The flight controller must be kept from the rotors' vibration, which is about 75 Hz in hover. It sits on four rubber dampers, and your part joins it to them.

Take the middle of the group as datum. The dampers stand at 31 mm to each side and 30 mm to front and rear. Each has a 6 mm neck that takes a sheet 1.5 mm thick, between lips 9 mm across and 1.5 mm high.

The controller is 50 mm wide and 81 mm long, weighs 38 g, has a flat base and is fixed with double-sided tape. It must lie flat, clear of the damper lips. The aircraft pulls up to 3 g. Keep within 80 × 90 mm. Two a year.

At 3 g the controller loads this plate with only 1.1 N, so the dampers' necks set the thickness, 1.5 mm. Phenolic laminate in that gauge is stiff, doesn't conduct and routes cleanly, and two a year need no tooling.

The dampers have to stand outside the controller. Their lips begin at 26.5 mm from the middle and the controller ends at 25 mm, so 1.5 mm is left. The plate is therefore 50 mm wide under the controller, with four ears out to 37 mm. Each ear keeps at least 3 mm of laminate round its 6 mm hole.

The length is 80 mm, which backs nearly all of the controller. A 30 × 54 mm window takes out weight in the middle. The frame that remains, 10 mm wide along the sides and 13 mm at the ends, takes the tape.

The model, in build123d:

```python
"""Controller plate."""

from build123d import *

DECK_T = 1.5
DAMPER_AT = (31, 30)
DAMPER_HOLE = 6
CORNERS = [(1, -1), (1, 1), (-1, -1), (-1, 1)]


def four(x, y, *_):
    return [(a * x, b * y) for a, b in CORNERS]


def both_sides(points):
    return points + [(-x, y) for x, y in points[::-1]]


def all_round(points):
    half = both_sides(points)
    return half + [(x, -y) for x, y in half[::-1]]


def outline(points, radius=0):
    """A polygon with rounded corners."""
    turning = sum(a[0] * b[1] - a[1] * b[0] for a, b in zip(points, points[1:] + points[:1]))
    with BuildSketch() as shape:
        Polygon(*(points if turning > 0 else points[::-1]), align=None)
        if radius:
            fillet(shape.vertices(), radius)
    return shape.sketch


def holes(points, d):
    with Locations(*points):
        Circle(d / 2, mode=Mode.SUBTRACT)


with BuildPart() as plate:
    with BuildSketch():
        add(outline(all_round([(25, 20), (DAMPER_AT[0] + 6, 24), (DAMPER_AT[0] + 6, 36), (25, 40)]), 3))
        RectangleRounded(30, 54, 6, mode=Mode.SUBTRACT)
        holes(four(*DAMPER_AT), DAMPER_HOLE)
    extrude(amount=DECK_T)

result = plate.part
```
